The legs of a spraying drone lean outward, so a landing tries to spread them. This part ties the left and right sides together, between two level 18 mm rails whose axes lie 360 mm apart; a split tee on each rail offers it an 18 mm bore that reaches 30 mm from that rail's axis. It sees up to about 150 N of pull, carries a small plastic hose fitting tied on top, gets splashed with spray, and 300 are needed a year.

A pull of 150 N is little, and the tees already set the outside at 18 mm, so the lightest sensible tube will do. With a 1 mm wall the section is 53 mm² and the stress 150 / 53 = 3 MPa. What remains is stiffness against knocks, which the diameter provides.

The rail is 6061-T6 tube sawn to 341 mm. Each end stops nearly 10 mm from the side rail's axis, just clear of that tube's surface, and leaves about 20 mm in the tee's grip.

It has no holes. The tees clamp it by friction, so it can be set sideways to suit the legs before the screws are tightened, and the hose fitting is held by a tie.

The model, in CadQuery:

```python
"""Cross rail."""

import math
import cadquery as cq

ARM_Z = 452
PLATE_T, HUB_GAP = 2, 42
DECK_Z = ARM_Z - HUB_GAP / 2
FLOOR_Z = DECK_Z - PLATE_T
LEG_X = 117
GEAR_D, SPLAY = 18, 12.5
GEAR_WALL = 1
FOAM_D = 38
SKID_Z = FOAM_D / 2
SKID_Y = LEG_X + (FLOOR_Z - SKID_Z) * math.tan(math.radians(SPLAY))
LOW_RAIL = 128
CROSS_Y = SKID_Y - LOW_RAIL * math.sin(math.radians(SPLAY))
CROSS_L = round(2 * CROSS_Y - GEAR_D - 1)

d = GEAR_D
wall = GEAR_WALL
length = CROSS_L

result = cq.Workplane("XY").circle(d / 2).circle(d / 2 - wall).extrude(length)
```
